In a rotary evaporator a turning glass tube leads solvent vapour into a fixed condenser. This part keeps air out where the two meet. Positions run from the seat on the drive's nose, positive toward the flask.

- Tube: ground, 20 mm across, up to 250 rpm. It is pushed in from the flask side; its tip is 18.6 mm across.
- Condenser flange: ground glass, 58 mm across with a 24 mm bore. A nut presses it toward the seat, with this part between.
- Nose: a 58.6 mm recess round the seat. Inside the seat, a 27 mm bore runs to 3.7 mm, then a 23 mm bore.
- O-rings available: 22 × 3 mm in the 27 mm bore, and 48 × 2 mm in a groove in the seat. Neither may meet vapour.
- Pressure: 10 mbar in the condenser, air outside.
- Common solvents, hot.
- Removed by hand for washing.
- 800 are needed yearly.

Hot solvent swells most rubbers, so PTFE faces the vapour, and the O-rings behind it supply the spring that PTFE lacks.

A flat rim, 58 mm across and 1.5 mm thick, covers the whole flange. PTFE creeps under the nut's pressure, and the O-ring in the seat keeps pushing it onto the glass.

From the rim a thin sleeve points toward the flask. Its bore is 19.8 mm, 0.1 mm a side under the tube's size. The sleeve is 22 mm outside, which leaves 2.5 mm in the nose's bore for a 3 mm O-ring, so the ring presses the lip inward. Air pressure helps, because the vacuum is inside.

The sleeve is 4.5 mm long and ends inside the 23 mm bore, so it backs the O-ring over its full space. Its mouth opens to 20.6 mm to guide the tube in.

At 250 rpm the glass rubs at only π × 0.02 × 250 / 60 = 0.26 m/s. Turning gives the thin lip without a mould.

CAD program (CadQuery, mm):

```python
"""Seal. z runs toward the flask, as in the brief, but the nose's seat lies at z = -79, not at 0."""

import cadquery as cq

SEAL_Z = -79
SEAL_T = 1.5
FLANGE_Z = SEAL_Z - SEAL_T
FLANGE_D = 58

# A closed profile of (r, z), revolved about z.
SEAL = [
    (9.9, FLANGE_Z),
    (FLANGE_D / 2, FLANGE_Z),
    (FLANGE_D / 2, SEAL_Z),
    (11, SEAL_Z),
    (11, SEAL_Z + 4.5),
    (10.3, SEAL_Z + 4.5),
    (9.9, SEAL_Z + 3.5),
]

result = cq.Workplane("XZ").polyline(SEAL).close().revolve(360, (0, 0, 0), (0, 1, 0))
```
